Steel racks of up to 1000 kg rest on the round aluminium deck of a robot that lifts, brakes and turns them. These pads are the only contact.

- Twelve equal pads in a ring, 30 degrees apart: 24,000 a year.
- Flat deck free for them: from radius 264 to 387.
- The rack's beams may rest on only two opposite pads.
- The rack must not slide when braked at 1 m/s² or turned with 490 N m.
- Room for the pad's height above the deck: 4.
- Oil and cleaning fluid get spilled on them. A worn pad should be replaceable by itself.

Grip comes easily from dry rubber: at a friction of 0.5 a full rack holds 4900 N against the 1000 N of braking. At a mean radius of 333 it holds over 1600 N m against 490. A light rack holds less, and under 300 kg it would slip at the full 490, so the turntable's drive must cut its torque in proportion to the load, from 490 at 1000 kg to 147 at 300 kg and on down. Every rack then needs no more friction in turning than a full one. I put the pads far out, from radius 282 to 384, where they steady the rack best and still stay 3 inside the usable edge.

Oil is another matter. It can bring smooth rubber down to a friction of 0.1 or less, where braking takes 1000 / 9810 = 0.10 and turning 490 / (9810 × 0.333) = 0.15, so on a smooth pad an oiled rack can slide. The top therefore has crossed grooves, 2 wide, 2 deep and 10 apart, for the oil to escape into. Before pads are made, an oiled sample must hold at least 0.2 under load. Until one does, spills have to be wiped off before a rack is lifted.

Each is a sector, 4 thick, with 12 between neighbours so that one can be peeled off without disturbing the next. Its area is about 16,600 mm², of which the grooves leave 10,900 to bear the load, so two pads under a full rack see 9810 / 21,800 = 0.45 MPa, which is light for solid rubber.

Nitrile stands the oil. The grooves are pressed into the sheet as it cures. A flat shape in sheet is a job for a cutting die, and the corners are rounded 2 so they don't lift first.

The model, in build123d:

```python
"""Outer pad."""

from math import cos, radians, sin
from build123d import *

def polar(r, angle, centre=(0, 0)):
    return (centre[0] + r * cos(radians(angle)), centre[1] + r * sin(radians(angle)))


PAD_T = 4
OUTER_PADS, OUTER_PAD_R, OUTER_PAD_GAP = 12, (282, 384), 12
GROOVE_W, GROOVE_DEPTH, GROOVE_PITCH = 2, 2, 10  # spilled oil escapes into them
count = OUTER_PADS
radii = OUTER_PAD_R
gap = OUTER_PAD_GAP

with BuildPart() as sector:
    with BuildSketch() as shape:
        Circle(radii[1])
        Circle(radii[0], mode=Mode.SUBTRACT)
        apex = (gap / 2 / sin(radians(180 / count)), 0)
        Polygon(apex, polar(500, -180 / count, apex), polar(500, 180 / count, apex), align=None, mode=Mode.INTERSECT)
        fillet([v for v in shape.vertices() if abs(v.Y) > 1], 2)
    extrude(amount=PAD_T)
    middle = sum(radii) / 2
    with BuildSketch(Plane.XY.offset(PAD_T)):  # crossed grooves, open at the pad's edges
        with Locations(*[(middle + GROOVE_PITCH * k, 0) for k in range(-4, 5)]):
            Rectangle(GROOVE_W, 200)
        with Locations(*[(middle, GROOVE_PITCH * k) for k in range(-9, 10)]):
            Rectangle(120, GROOVE_W)
    extrude(amount=-GROOVE_DEPTH, mode=Mode.SUBTRACT)

result = sector.part
```
